- Seals the moving piston of a vacuum actuator and turns vacuum into pull: at least 245 N at 0.7 bar, 0.8 bar at most.
- Piston: 60 mm across, 3.5 mm corner radius. A 6 mm rod passes through its face, and an 18 mm washer clamps the diaphragm there.
- The casing round the piston is 82 mm inside at the clamped rim and narrows evenly to 79 mm at its floor, 39 mm below.
- The casing's halves clamp the rim in a 0.7 mm gap that ends at 98 mm diameter.
- With the rod out, the piston's face is 14.1 mm above the clamping face. It then travels 29.6 mm inward.
- The pull should not fade along the stroke.
- Surroundings up to about 150 °C, with oil mist.
- Needed: 40,000 a year.

A flat sheet would stretch over a 30 mm stroke and lose area, so this diaphragm rolls. It is moulded in FKM rubber, 1 mm thick, which stands the heat and the oil.

It covers the piston, runs down its side, turns up through a roll and climbs the casing's wall, with 0.4 mm to spare at the rim. As the piston moves, rubber passes from one wall to the other. The mean radius stays close to (30 + 40.6) / 2 = 35.3 mm and the area to 3,915 mm², which gives about 274 N at 0.7 bar.

The rim is clamped near the middle of the stroke, so neither wall has to be long. The rolled part still hangs about 9 mm below the piston's face at the inner end.

The flat rim is 96 mm across. The 0.7 mm gap squeezes it by 0.3 mm, which seals it.

CAD program (OpenSCAD, mm):

```openscad
/*
Large diaphragm.

z = 0 is the outside of the casing's front face, 22.7 mm above the clamping face.
*/

$fn = 96;

// A vacuum actuator. z runs along the rod, out of the front face.
ROD_D = 6;
SHELL = 1;
DIAPHRAGM = 1;
GUIDE_T = 2;
SQUEEZE = 0.3;  // of the diaphragm in the crimp

RIM = 50;
FRONT = 22;  // depth of the front shell
PISTON_R = 31;
BEND = 3.5;

wall_r = RIM - 9;
seam = -FRONT - DIAPHRAGM + SQUEEZE;
crown = -SHELL - GUIDE_T - 3 - 1.6 - DIAPHRAGM;  // the piston's face, behind guide, nut, washer and diaphragm

// points of a quarter circle about c, from angle a to angle b
function arc(c, r, a, b, n = 24) =
    [for (i = [0 : n]) let (w = a + (b - a) * i / n) c + r * [cos(w), sin(w)]];

// It rolls between piston and shell, so that its area stays the same over the stroke.
module diaphragm() {
    t = DIAPHRAGM;
    inner = PISTON_R - 1;
    outer = wall_r - 0.4;
    rim = seam - SQUEEZE / 2;
    roll = (outer - inner) / 2 - 0.1;
    low = rim - roll - 4;

    // centres of the bends
    piston_bend = [inner - BEND, crown - BEND];
    inner_roll = [inner + roll, low + roll];
    outer_roll = [outer - roll, low + roll];
    rim_bend = [outer + BEND, rim - BEND];

    rotate_extrude($fn = 192)
        polygon(concat(
            // the face towards the piston, from the rod to the rim
            [[ROD_D / 2, crown]],
            arc(piston_bend, BEND, 90, 0),
            arc(inner_roll, roll, 180, 270),
            arc(outer_roll, roll, 270, 360),
            arc(rim_bend, BEND, 180, 90),
            [[RIM - 2, rim]],
            // and back along the front face
            [[RIM - 2, rim + t]],
            arc(rim_bend, BEND + t, 90, 180),
            arc(outer_roll, roll - t, 360, 270),
            arc(inner_roll, roll - t, 270, 180),
            arc(piston_bend, BEND + t, 0, 90),
            [[ROD_D / 2, crown + t]]
        ));
}

diaphragm();
```
